A furnace's transformer enclosure stands overhead on two parallel beams, 1440 mm apart, each held by one post and one slanting brace. Along the beam from its front end, the post, 100 square, supports it at 115 and the brace, 75 square and 36° off vertical, meets the underside at about 754; the enclosure's steel floor, 850 deep from the same front end, lies 100 above the post's top. The enclosure with three transformers of 270 kg weighs about 1100 kg, centred 425 from the front and shared by both beams, the load is steady, the air is that of a workshop, and 24 beams are needed a year.

The beam fills the 100 mm between post and floor, and square tube of 100 × 100 does that with no packing. It is as wide as the post, so the side walls of one stand over those of the other. I saw it from S235 hollow section, 850 long with square ends, which carries the floor over its full depth.

The wall is 5 mm. Each beam takes 550 kg, or 5.4 kN. If all of it pressed midway between post and brace, 639 apart, the moment would be 5.4 × 0.639/4 = 0.86 kN·m. On a section modulus of 54,000 mm³ that is 16 MPa. The real load is spread by the floor, so it is gentler.

The brace lands 96 mm before the rear end, which leaves only a short overhang. Post, brace and floor are welded on, so the beam needs no holes.

The model, in OpenSCAD:

```openscad
// Stand beam.

$fn = 96;

POWER_X0 = 1935;
POWER_X1 = 2785;
POWER_L = POWER_X1 - POWER_X0;
POST = 100;
wall = 5;
eps = 0.01;

module rounded_rectangle(w, h, r) {
    offset(r = r)
        square([w - 2 * r, h - 2 * r], center = true);
}

module box_tube(w, h, wall, z0, z1) {
    difference() {
        translate([0, 0, z0])
            linear_extrude(height = z1 - z0)
                rounded_rectangle(w, h, 2 * wall);
        translate([0, 0, z0 - eps])
            linear_extrude(height = z1 - z0 + 2 * eps)
                rounded_rectangle(w - 2 * wall, h - 2 * wall, wall);
    }
}

box_tube(POST, POST, wall, 0, POWER_L);
```
